Design the backbone of a pedal trainer's frame, 2,000 a year. Take as datum the axis of the front support tube, 100 mm across and 67 mm above the floor; a saddle with two M8 bolts, 36 mm apart, joins it to the backbone. At the user's end a 60 × 20 mm cross foot, notched 16 mm deep to take the backbone, is welded on, centred 602 mm behind the datum and 20 mm above the floor. A drive unit slides along a line that leans 30° toward the user and passes 171 mm behind the datum at 375 mm height. Its channel is 66 × 32 mm inside, and its upper guide sits at 722 mm height. An 18 mm gas spring must stand inside on a 6 mm pin, 256 mm along the line below that guide. An 8 mm index pin needs seven stations, 25 mm apart, the lowest 9 mm above the gas spring's pin. A 4 mm pin holds the guide, which plugs into the backbone's end; an M6 screw, 25 mm above the gas spring's pin, limits the travel; and an M3 screw, 475 mm behind the datum, holds a clip for the mains cord. The worst load is 200 N, level toward the user, at 1,174 mm height. The surface is wiped daily.

One tube, bent once, avoids a joint between floor rail and mast. I take flat oval S355, 60 × 30 mm with a 3 mm wall, and bend it through 120° on a centre radius of 120 mm. Its deep side lies in the plane of the pull. At the saddle's two 13.2 mm nut holes, 200 N × 1.08 m gives 216 N m, and over about 3.8 cm³ that is 57 MPa.

The 24 mm clear width inside leaves 3 mm on each side of the gas spring. The rounded edges let simple half-round liners guide the drive unit. Seven 9.5 mm holes on the mast's front edge give the 8 mm index pin 1.5 mm of play, so it drops in easily. A jig places these holes and those for the pins and screws. Chrome follows the welding of foot and nuts, so it covers the seams and takes daily wiping.

The part in build123d (millimetres):

```python
"""Rail. The origin is the middle of the tube's end at the user, 632 behind the brief's datum and 44 above the floor; X points away from the user, Y up and Z to the user's right."""

import math
from build123d import *

RAIL_DEEP, RAIL_WIDE, RAIL_WALL, RAIL_CORNER = 60, 30, 3, 14.9  # flat oval tube
RAIL_HEIGHT, RAIL_RUN, BEND_X, BEND_R, LEAN = 44, 444, -188, 120, 30
ROLLER_Z = 67
SADDLE_ANGLE = math.degrees(math.atan2(RAIL_HEIGHT + BEND_R - ROLLER_Z, BEND_X))
SADDLE_BOLTS_X = (-18, 18)
SADDLE_NUT, SADDLE_NUT_SEAT = (13, 16), 62  # welded into the rail
RAIL_CLIP = (157, 30)
MAST_V, CRANK_ALONG = 123, 174  # the crank axis lies so far behind the mast, and so far up its straight
SLIDE_DOWN = 15
SLEEVE_TO = 440
BUFFER_T = 6
MAST_PLUG_T = 4
MAST_PLUG_WEBS = 14
PLUG_PIN, PLUG_PIN_AT = (4, RAIL_WIDE), (13, -12)  # beside the gas spring, from the middle of the mast's end
MAST_TOP = SLEEVE_TO - SLIDE_DOWN - BUFFER_T - MAST_PLUG_WEBS - MAST_PLUG_T
DETENT_U = 154
DETENT_PITCH = 25
DETENT_HOLES = 7
DETENT_HOLE = 9.5
EYE_PIN = (6, RAIL_WIDE)
EYE_U = 145
STOP_SCREW_U = 170


def polar(r, angle, centre=(0, 0)):
    return centre[0] + r * math.cos(math.radians(angle)), centre[1] + r * math.sin(math.radians(angle))


def walk(steps, left=0):
    """Edges from the origin along +X. A step is a length, or (angle, radius), positive to the left."""
    at, heading, edges = (0, 0), 0, []
    for step in steps:
        if isinstance(step, tuple):
            angle, r = step[0], math.copysign(step[1], step[0])
            centre = polar(r, heading + 90, at)
            edges.append(Edge.make_three_point_arc(*(polar(r - left, heading - 90 + angle * f, centre) for f in (0, 0.5, 1))))
            heading += angle
            at = polar(r, heading - 90, centre)
        else:
            start, at = at, polar(step, heading, at)
            edges.append(Edge.make_line(polar(left, heading + 90, start), polar(left, heading + 90, at)))
    return edges


def bore(d, start, way, long):
    return Solid.make_cylinder(d / 2, long, Plane(tuple(start), z_dir=tuple(way)))


RAIL_PATH = [RAIL_RUN, (90 + LEAN, BEND_R), CRANK_ALONG + MAST_TOP]
RAIL_TO_COLUMN = Pos(RAIL_RUN, BEND_R) * Rot(0, 0, LEAN) * Pos(BEND_R - MAST_V, CRANK_ALONG)
RAIL_TO_SADDLE = Pos(RAIL_RUN - BEND_X, ROLLER_Z - RAIL_HEIGHT) * Plane((0, 0, 0), (*polar(1, SADDLE_ANGLE - 90), 0), (*polar(1, SADDLE_ANGLE), 0)).location


def ray(frame, start, way):
    """A point and a direction of that frame, seen from outside it."""
    point = (frame * Pos(*start)).position
    return point, (frame * Pos(*(Vector(start) + Vector(way)))).position - point


def rail_holes():
    """(diameter, start, way, depth) of the holes for the detent, the saddle's nuts, the pins of mast plug and gas spring and, last, the screws of stop and cord clip."""
    holes = [(DETENT_HOLE, *ray(RAIL_TO_COLUMN, (MAST_V + RAIL_DEEP / 2, DETENT_U + k * DETENT_PITCH, 0), (-1, 0, 0)), 8) for k in range(DETENT_HOLES)]
    holes += [(SADDLE_NUT[0] + 0.2, *ray(RAIL_TO_SADDLE, (x, 0, SADDLE_NUT_SEAT - 1), (0, 0, 1)), 12) for x in SADDLE_BOLTS_X]
    sideways = [(PLUG_PIN[0], PLUG_PIN_AT[0], MAST_TOP + PLUG_PIN_AT[1], RAIL_WIDE + 1), (EYE_PIN[0], 0, EYE_U, RAIL_WIDE + 1), (6, 0, STOP_SCREW_U, RAIL_WALL)]
    holes += [(d, *ray(RAIL_TO_COLUMN, (MAST_V + v, u, RAIL_WIDE / 2), (0, 0, -1)), deep) for d, v, u, deep in sideways]
    return holes + [(3, (RAIL_CLIP[0], 0, -RAIL_WIDE / 2), (0, 0, 1), RAIL_WALL)]


with BuildPart() as rail:
    with BuildSketch(Plane.YZ):
        RectangleRounded(RAIL_DEEP, RAIL_WIDE, RAIL_CORNER)
        offset(amount=-RAIL_WALL, mode=Mode.SUBTRACT)
    sweep(path=Wire(walk(RAIL_PATH)))
    add([bore(*hole) for hole in rail_holes()], mode=Mode.SUBTRACT)

result = rail.part
```
